- One of four uprights that keep a lifting table from shifting sideways. Heights count from the underside of the fixed guide's foot.
- Slides in two ball bushes that fill the guide from 37 to 165 mm up. Their bore follows this part's diameter.
- Upper end: bears on a flat seat under the table, 286 mm up with the table down, and is held by one screw from above.
- Lower end: carries a screwed-on stop disc, 8 mm thick, whose upper face must reach height 0 when the table has risen 153 mm.
- A steel floor lies at -167 mm. The table can sink 3 mm below its normal position.
- Side force at the head when braking: 570 N.
- 800 a year.

Ball bushes need a hard, ground track, so the post is cut from ready hardened and ground shafting and only its ends are worked.

Diameter: raised, the head stands 271 mm above the bushes. Treated as a free end, a 30 mm post bends 570 x 271³ / (3 x 210,000 x 39,800) = 0.45 mm. A 20 mm post would bend five times as much, and the table would rock at each stop. So it is 30 mm.

Length: from the seat at 286 mm down to -153 mm, where the disc goes on, makes 439 mm. With the disc, and the table 3 mm low, 3 mm remain above the floor.

Each end has an M10 thread, 24 mm deep, for the seat's screw and the disc's. A 1 mm chamfer at each end leads the post into the bushes without damage to their balls.

CAD program (FreeCAD, mm):

```python
"""Guide post."""

import math

import FreeCAD as App
import Part
from FreeCAD import Vector

PLATFORM = 195
PAD_T = 8
LIFT_BASE = PLATFORM + PAD_T
TABLE_TOP = 508
TABLE_T = 8
TABLE_LOW = TABLE_TOP - TABLE_T
STROKE, OVERRUN = 150, 3
YOKE_T = 12
YOKE_LOW = TABLE_LOW - YOKE_T
SEAT_DEEP = 1
YOKE_SEAT = YOKE_LOW + SEAT_DEEP
GUIDE_D = 30
GUIDE_LOW = LIFT_BASE - STROKE - OVERRUN
PITCH = {3: 0.5, 4: 0.7, 5: 0.8, 6: 1, 8: 1.25, 10: 1.5, 16: 2}


def holes(shape, places, d, depth):
    for point, direction in places:
        shape = shape.cut(Part.makeCylinder(d / 2, depth, point, direction))
    return shape


def tapped(shape, places, d, depth):
    """Blind threads: the core hole runs three pitches deeper and ends in the drill's point."""
    core, floor = d - PITCH[d], depth + 3 * PITCH[d]
    shape = holes(shape, places, d, depth)
    shape = holes(shape, places, core, floor)
    for point, direction in places:
        tip = Part.makeCone(core / 2, 0, core / 2 / math.tan(math.radians(59)), point + direction * floor, direction)
        shape = shape.cut(tip)
    return shape


def make_guide_post():
    """Ground, hardened shafting with a lead-in and an M10 thread at each end.
    Its z counts from the post's lower end, 153 mm below the underside of the guide's foot with the table down.
    The heights among the constants count from the ground, 203 mm below that underside."""
    r, length = GUIDE_D / 2, YOKE_SEAT - GUIDE_LOW
    post = Part.makeCylinder(r, length)
    post = post.makeChamfer(1, [e for e in post.Edges if isinstance(e.Curve, Part.Circle)])
    ends = [(Vector(0, 0, 0), Vector(0, 0, 1)), (Vector(0, 0, length), Vector(0, 0, -1))]
    return tapped(post, ends, 10, 24)


result = make_guide_post()
Part.show(result)
```
